All supplies of a floor-standing robot enter at one plate inside the rear bay of its base. Measured from the robot's centreline and the floor, it covers a window ±215 mm wide and 55 to 150 mm high, and meets M6 threads at ±232 mm, 60 and 142 mm high. It goes in through an outer opening ±275 mm wide and 32 to 168 mm high. It carries a power socket (cut-out 112 × 35 mm, M4 screws on 130 × 32 mm, flange 140 × 45 mm), three signal sockets with M20x1.5 stems and 28 mm flanges, and four M20x1.5 bulkhead couplings with 27 mm hexagons. Fitters plug and unplug them in a wet, dusty plant; 1,500 plates are needed a year.

The plate has to close the window, pass the outer opening and hold eight connectors firmly while they are pulled. I make it 490 × 122 mm, which leaves room on all sides of the 550 × 136 mm opening.

It is laser cut from S235, tapped and zinc plated. A laser cuts the rectangular cut-out and all round holes in one pass, with no tool to pay for.

The thickness is 5 mm because the signal sockets screw straight into the plate: M20x1.5 gets just over three turns, where 3 mm sheet would give two. The M4 screws of the power socket get seven. The couplings have nuts, so their holes are a plain 20.5 mm.

The power socket sits in the middle. Three couplings and a signal socket stand in a block to one side, 45 mm apart across and 42 mm in height, so that the 31 mm corners of the hexagons clear each other by at least 10 mm.

The part in CadQuery (millimetres):

```python
"""Connector plate."""

import cadquery as cq


def grid(us, vs):
    return [(u, v) for u in us for v in vs]


CLEARANCE = {6: 6.6}

BAY_WALL = 625
CONNECTOR_PLATE = (490, 122)
CONNECTOR_THICK = 5
SIGNAL_SOCKETS = [(90, 100), (-170, 100), (180, 122)]
MEDIA_INLETS = [(135, 80), (135, 122), (180, 80)]
POWER_CUTOUT = (112, 35)  # heavy-duty connector, size 24 B: 112 x 35, screws on 130 x 32
DRAIN_OUTLET = (-112, 100)
CONNECTOR_SCREWS = grid((-232, 232), (60, 142))
SOCKET_SCREWS = grid((-65, 65), (84, 116))

inside = cq.Workplane("YZ", origin=(BAY_WALL, 0, 0))
outside = cq.Workplane("YZ", origin=(BAY_WALL + CONNECTOR_THICK, 0, 0))

plate = (
    inside.center(0, 101)
    .rect(*CONNECTOR_PLATE)
    .extrude(CONNECTOR_THICK)
    .edges("|X")
    .fillet(5)
)

window = (
    inside.center(0, 100)
    .rect(*POWER_CUTOUT)
    .extrude(CONNECTOR_THICK)
    .edges("|X")
    .fillet(3)
)

result = (
    plate.cut(window)
    .copyWorkplane(outside)
    .pushPoints(CONNECTOR_SCREWS)
    .hole(CLEARANCE[6])
    .copyWorkplane(outside)
    .pushPoints(SOCKET_SCREWS)
    .hole(4)
    .copyWorkplane(outside)
    .pushPoints(SIGNAL_SOCKETS)
    .hole(20)
    .copyWorkplane(outside)
    .pushPoints([DRAIN_OUTLET, *MEDIA_INLETS])
    .hole(20.5)
)
```
